A suction cup that pulls a steel blank flat under a thickness sensor. The rubber is what's wanted here; the metal ring inside it exists. Datum: the plane where the free lips touch the blank.

- Metal ring: aluminium, 90 mm outside, 50 mm bore, 12 mm high, from 5 to 17 mm above the datum. It has a groove 3 mm wide and 1 mm deep round its outside. Its top face must stay bare.
- Vacuum enters through a 6 mm hole in it, 37 mm from the axis, at 0.6 to 0.8 bar below atmosphere.
- A 42 mm sensor stands in the middle. Its thread leaks, so it must see no vacuum.
- The blank, with the sensor, weighs up to 4 kg and must lie flat, not dished.
- Neighbouring cups leave a gap of 120 mm.
- Blanks are oily.
- 300 a year, with money for one simple mould.

Because the sensor's thread leaks, the vacuum has to be a ring-shaped chamber with two lips. The outer lip is 107 mm across, inside the 120 mm gap; the inner one is 45 mm, just outside the sensor. Between their lands lie 6,830 mm², which hold 410 N at 0.6 bar, ten times the 4 kg.

The lips thin to 0.8 mm at the rim, so they follow the blank. The chamber's roof is 3 mm up, and twelve ribs 1.2 mm high stand on it. The blank is drawn against them and lies flat, and air still flows between them. They are spaced so that none covers the port, which is 7 mm wide in the rubber.

The material is NBR, for the oil. It is moulded and vulcanised on the metal ring, with a 1 mm skin round the outside that fills the groove and so is keyed as well as bonded. The mould parts at the upper corners of the lips' rims, 0.8 mm above the datum. There the outer lip is widest and the inner one narrowest, so two plain halves draw off without trapping either, and the flash stays off the sealing edges.

The part in FreeCAD (millimetres):

```python
"""Suction ring."""

import math
import FreeCAD as App
import Part
from FreeCAD import Vector

EDGE = 0.5  # radius in the corner between shoulder and skin
LIP_D, RUBBER_D, RING_H, SHOULDER_Z, SHOULDER_W = 107, 92, 17, 4.3, 1.5
LIP_TIP, LIP_LAND = 0.8, 1.2  # thickness and width of a lip's rim
INNER_LIP_D = 45  # the inner lip keeps the vacuum off the sensor's thread
ROOF_Z, ROOF_IN_D, ROOF_OUT_D = 3, 57, 88  # the vacuum chamber
PADS, PAD_H, PAD_W, PAD_L = 12, 1.2, 4, 9  # the sheet lies on these ribs
INSERT_D, INSERT_BORE, INSERT_H = 90, 50, 12  # vulcanised in
ANCHOR_W, ANCHOR_DEPTH = 3, 1  # the groove between the insert's two collars
PORT_R, PORT_ANGLE = 37, 90  # the vacuum port, midway between two ribs
PORT_BORE = 6


def polar(r, angle, aside=0):
    """The point r out along angle, and aside to the left of that line."""
    c, s = math.cos(math.radians(angle)), math.sin(math.radians(angle))
    return (r * c - aside * s, r * s + aside * c)


PORT = polar(PORT_R, PORT_ANGLE)
INSERT_Z = RING_H - INSERT_H


def insert_section():
    r, groove = INSERT_D / 2, (INSERT_H - ANCHOR_W) / 2
    return [(INSERT_BORE / 2, 0), (r, 0), (r, groove), (r - ANCHOR_DEPTH, groove), (r - ANCHOR_DEPTH, groove + ANCHOR_W),
            (r, groove + ANCHOR_W), (r, INSERT_H), (INSERT_BORE / 2, INSERT_H)]


def corner_arc(before, corner, after, radius):
    """The arc that rounds the corner between two straight lines."""
    u, v = (before - corner).normalize(), (after - corner).normalize()
    angle = u.getAngle(v) / 2
    setback = radius / math.tan(angle)
    middle = corner + (u + v).normalize() * (radius / math.sin(angle) - radius)
    return Part.Arc(corner + u * setback, middle, corner + v * setback)


def pad(angle):
    """One rib, lying radially under the roof."""
    middle, reach, w = (ROOF_IN_D + ROOF_OUT_D) / 4, (PAD_L - PAD_W) / 2, PAD_W / 2
    r1, r2 = middle - reach, middle + reach
    a, b, tip, c, d, heel = [Vector(*polar(r, angle, aside), ROOF_Z - PAD_H) for r, aside in
                             [(r1, -w), (r2, -w), (r2 + w, 0), (r2, w), (r1, w), (r1 - w, 0)]]
    outline = Part.Wire([Part.LineSegment(a, b).toShape(), Part.Arc(b, tip, c).toShape(),
                         Part.LineSegment(c, d).toShape(), Part.Arc(d, heel, a).toShape()])
    return Part.Face(outline).extrude(Vector(0, 0, PAD_H))


lip, inner, body = LIP_D / 2, INNER_LIP_D / 2, RUBBER_D / 2
pocket = [(r, z + INSERT_Z) for r, z in insert_section()[1:-1]]

shoulder = Vector(body + SHOULDER_W, 0, SHOULDER_Z)
skin = Vector(body, 0, SHOULDER_Z)
shoulder_arc = corner_arc(Vector(lip, 0, LIP_TIP), shoulder, skin, 2)
skin_arc = corner_arc(shoulder, skin, Vector(body, 0, RING_H), EDGE)

points = [(body, RING_H), *pocket[::-1], (INSERT_BORE / 2, INSERT_Z), (INSERT_BORE / 2, ROOF_Z), (inner, LIP_TIP),
          (inner, 0), (inner + LIP_LAND, 0), (ROOF_IN_D / 2, ROOF_Z), (ROOF_OUT_D / 2, ROOF_Z), (lip - LIP_LAND, 0),
          (lip, 0), (lip, LIP_TIP)]
outline = Part.makePolygon([skin_arc.EndPoint] + [Vector(r, 0, z) for r, z in points] + [shoulder_arc.StartPoint])
half = Part.Face(Part.Wire(outline.Edges + [
    shoulder_arc.toShape(),
    Part.LineSegment(shoulder_arc.EndPoint, skin_arc.StartPoint).toShape(),
    skin_arc.toShape(),
]))
ring = half.revolve(Vector(0, 0, 0), Vector(0, 0, 1), 360)

pads = [pad(PORT_ANGLE + 180 / PADS + i * 360 / PADS) for i in range(PADS)]
ring = ring.multiFuse(pads).removeSplitter()
ring = ring.cut(Part.makeCylinder(PORT_BORE / 2 + 0.5, RING_H, Vector(*PORT, 0)))

result = ring
Part.show(result)
```
